The grate is sold without a box, so its name and barcode go on a wrap round the closed handles. Together the handles are 55 mm wide and 9.9 mm high. The longer one is free and straight for 248 mm, between a locking loop at the grid end and a grip that flares to 87 mm; the shorter one ends 191 mm from the loop. Both handles are closed at their outer ends, and the wrap goes on last. The printed face must be flat and at least 150 x 50 mm. The buyer takes the wrap off by hand and throws it away before the grate meets the fire. 50,000 are needed a year.

Because the flared grip is wider than the handles, a ready-made tube could not be pushed on. The sleeve is therefore a single blank of 0.4 mm card, cut and creased on a steel-rule die, folded round the handles and glued underneath.

It is 180 mm long, 60 mm wide and 13 mm high outside. Inside, that leaves about 4 mm of play across the handles and nearly 2 mm in height, so it closes without force. The top has 57 mm of flat width between its creases for the print. The 87 mm grip keeps the sleeve from slipping off.

The two lower flaps meet with a 4 mm seam. A tab 120 mm long on one flap laps 15 mm under the other and takes the glue. It stops 30 mm short of each end, and the buyer pulls it loose.

CAD program (FreeCAD, mm):

```python
"""Sleeve."""

import FreeCAD as App
import Part
from FreeCAD import Vector

CARD = 0.4  # thickness
SLEEVE_LENGTH, SLEEVE_WIDTH, SLEEVE_HEIGHT = 180, 60, 13
CREASE_R = 1  # inside
SEAM = 4
TAB_LENGTH, TAB_LAP = 120, 15  # a tab on the far flap is glued under the near one
GLUE_LINE = 0.1
WALL_Y = (SLEEVE_WIDTH - CARD) / 2
FAR_FLAP_Z = CARD / 2 - SLEEVE_HEIGHT
NEAR_FLAP_Z = FAR_FLAP_Z + CARD + GLUE_LINE
OUTSIDE_Y, INSIDE_Y = WALL_Y + CARD / 2, WALL_Y - CARD / 2
SLEEVE = [
    # outside of the card
    (-SEAM / 2, NEAR_FLAP_Z - CARD / 2),
    (-OUTSIDE_Y, NEAR_FLAP_Z - CARD / 2),
    (-OUTSIDE_Y, 0),
    (OUTSIDE_Y, 0),
    (OUTSIDE_Y, FAR_FLAP_Z - CARD / 2),
    (SEAM / 2, FAR_FLAP_Z - CARD / 2),
    # inside of the card
    (SEAM / 2, FAR_FLAP_Z + CARD / 2),
    (INSIDE_Y, FAR_FLAP_Z + CARD / 2),
    (INSIDE_Y, -CARD),
    (-INSIDE_Y, -CARD),
    (-INSIDE_Y, NEAR_FLAP_Z + CARD / 2),
    (-SEAM / 2, NEAR_FLAP_Z + CARD / 2),
]


def lengthwise_edges(shape, y):
    """Edges along the sleeve at y and -y."""
    return [
        e
        for e in shape.Edges
        if abs(e.CenterOfMass.x - SLEEVE_LENGTH / 2) < 0.01
        and abs(abs(e.CenterOfMass.y) - y) < 0.01
    ]


outline = Part.makePolygon([Vector(0, y, z) for y, z in SLEEVE + SLEEVE[:1]])
sleeve = Part.Face(outline).extrude(Vector(SLEEVE_LENGTH, 0, 0))
# creases, inside then outside
sleeve = sleeve.makeFillet(CREASE_R, lengthwise_edges(sleeve, INSIDE_Y))
sleeve = sleeve.makeFillet(CREASE_R + CARD, lengthwise_edges(sleeve, OUTSIDE_Y))

tab = Part.makeBox(
    TAB_LENGTH,
    SEAM + TAB_LAP,
    CARD,
    Vector((SLEEVE_LENGTH - TAB_LENGTH) / 2, -SEAM / 2 - TAB_LAP, FAR_FLAP_Z - CARD / 2),
)

result = sleeve.fuse(tab).removeSplitter()
Part.show(result)
```
